A fibre ferrule in a small optical plug sits dry on the pegs of a lens block, and the two must be kept face to face with about 5 N through handling and −10 to 70 °C. From their joint face, on the fibres' axis, the ferrule reaches 8.0 mm back and the block 5.7 mm forward; both are 7 mm wide and rise 1.5 mm above the axis. The block's front end has a ledge that juts out 0.3 mm, with its underside 1.0 mm above the axis. Two fibres leave the ferrule's back within a 3 mm width. There is room up to 2.7 mm above the axis, 1.7 mm below it, and 1.3 mm beyond the block. Line workers fit it from above with the fibres in place, 200,000 times a year.

The force must come from a part that drops on from above, so this is a C-shaped clip, stamped from 0.2 mm full-hard stainless 301 and 7 mm wide.

Its back bridges ferrule and block 2.3 mm above the axis. Both legs lean inward and touch close to the fibres' height, so the push hardly tips the ferrule on its pegs. The front leg snaps under the ledge, which keeps the clip from riding up.

A 3.4 mm slot splits the rear leg into two strips of 1.8 mm. It is open at the bottom, so the clip passes over fibres that are already in place.

The legs end in lips turned out at 45°, which spread them during fitting. They are formed further inward than they sit, and that spring gives the force; the 5 N is an estimate to be measured. Ferrule and block are 13.7 mm long together, and a clip formed to that size would not press at all. The clip opens by about 0.1 mm per newton, so for 5 N the free legs stand 0.5 mm closer, 13.2 mm apart, and the program draws them so. They are swung in from the ends of the back, not moved in whole, so that they clear the ledge's edge once sprung open. The back then bows down by about 0.3 mm, and has 0.7 mm below it. Snapping over the ledge opens the clip by 0.8 mm. That takes about 8 N and brings the slotted leg to just under 800 MPa, so the 301 is full-hard, which yields at about 965 MPa. Bends have a 0.8 mm inner radius, four thicknesses.

CAD program (CadQuery, mm):

```python
"""Ferrule clip, drawn as formed, before it is sprung over ferrule and block. The joint face is at x = 11.5, with the block toward +x, and the fibres' axis at z = 5."""

import cadquery as cq

SEAM = 5  # the height of the fibres' axis
INNER_R = 0.4
MT_L = 8
LENS_X = 11.5
LENS_L = 5.7
CLIP_T, CLIP_R, CLIP_W, CLIP_SLOT, CLIP_Z, CLIP_LEAN, CLIP_LIP = 0.2, 0.8, 7, 3.4, 7.3, 1.1, 0.8
CLIP_SWING = 0.31  # each leg's lower corner is formed this much further in than it sits, which leaves 13.2 between the free legs


def strip(path, thickness, radius, width):
    """A bent strip about its middle line in XZ; radius is the inner one."""
    points = [cq.Vector(*p) for p in path]
    directions = [(b - a).normalized() for a, b in zip(points, points[1:])]
    normals = [cq.Vector(-d.y, d.x) for d in directions]
    corners = list(zip([normals[0], *normals], [*normals, normals[-1]]))
    left, right = [
        [p + (m + n) * (side * thickness / 2 / (1 + m.dot(n))) for p, (m, n) in zip(points, corners)]
        for side in (1, -1)
    ]
    body = (
        cq.Workplane("XZ", origin=(0, width / 2, 0))
        .polyline([(p.x, p.y) for p in left + right[::-1]])
        .close()
        .extrude(width)
    )

    # The inner side of each bend first, then the outer side around it
    inner, outer = [], []
    for a, b, (m, n) in list(zip(left, right, corners))[1:-1]:
        if m.cross(n).z < 0:
            a, b = b, a
        inner.append(cq.Vector(a.x, 0, a.y))
        outer.append(cq.Vector(b.x, 0, b.y))
    for bends, r in ((inner, radius), (outer, radius + thickness)):
        body = (
            body.edges("|Y")
            .filter(lambda e: any((e.Center() - p).Length < 1e-3 for p in bends))
            .fillet(r)
        )
    return body


def clip_leg(x, way):
    """From the clip's back, in past the face at x near the fibres' axis, and out again at 45 degrees as a lead-in."""
    x, z = x + way * (CLIP_T / 2 - 0.16 - CLIP_SWING), SEAM - CLIP_T  # the bend's corner, beyond its crest
    return [(x + way * (CLIP_LEAN + CLIP_SWING), CLIP_Z), (x, z), (x + way * CLIP_LIP, z - CLIP_LIP)]


CLIP_PATH = [*reversed(clip_leg(LENS_X - MT_L, -1)), *clip_leg(LENS_X + LENS_L, 1)]

# Springs the ferrule against the lens block with about 5 N; its rear leg straddles the fibres
slot = (
    cq.Workplane("XY", origin=(LENS_X - MT_L, 0, CLIP_Z))
    .box(CLIP_SLOT, CLIP_SLOT, 2 * CLIP_Z)
    .edges("|Z")
    .fillet(INNER_R)
)
clip = strip(CLIP_PATH, CLIP_T, CLIP_R, CLIP_W).cut(slot)

result = clip
```
